A survey drone stands on two runners, each joined to a front and a rear leg. Design the runner.

- The legs' centres are 204 mm apart. Each ends in a printed T-joint, 32 mm long, that goes round the runner. Its bore will be made 0.3 mm larger than the runner you choose.
- The aircraft needs at least 550 mm of contact length, reaching past both legs by a similar amount, so that it doesn't tip on slopes.
- On rough ground a landing can push up with 90 N at both ends at once.
- The T-joints must slide on from an end.
- Grass, mud and rain; low mass matters. Printed plugs, made to suit the runner's bore, will be bonded into its ends.
- 80 a year.

This is a straight beam that has to pass through two joints, so a plain round tube suits it, cut from stock and painted. Nothing needs machining.

I take 14 x 1 mm tube in 6061-T6, 640 mm long. It reaches 210 mm past the front leg's centre and 226 past the rear one, which gives the contact length with some to spare. On hard, flat ground the T-joints, about 1.5 mm lower, touch first.

The longer end sets the section: 90 N x 226 mm = 20.3 N m. The tube's section modulus is 124 mm³, so it sees 164 MPa against a yield of about 276. Its constant diameter lets both joints slide on and be bonded where the jig puts them. Each runner weighs about 70 g.

The model, in FreeCAD:

```python
"""Skid. It lies along y: y = 0 is midway between the legs' centres, and the front points to -y."""

import FreeCAD as App
import Part
from FreeCAD import Vector

SKID_D, SKID_WALL, SKID_FRONT, SKID_REAR = 14, 1, -312, 328


def rod(d, y0, y1):
    """Round bar along y."""
    return Part.makeCylinder(d / 2, y1 - y0, Vector(0, y0, 0), Vector(0, 1, 0))


result = rod(SKID_D, SKID_FRONT, SKID_REAR).cut(rod(SKID_D - 2 * SKID_WALL, SKID_FRONT, SKID_REAR))
Part.show(result)
```
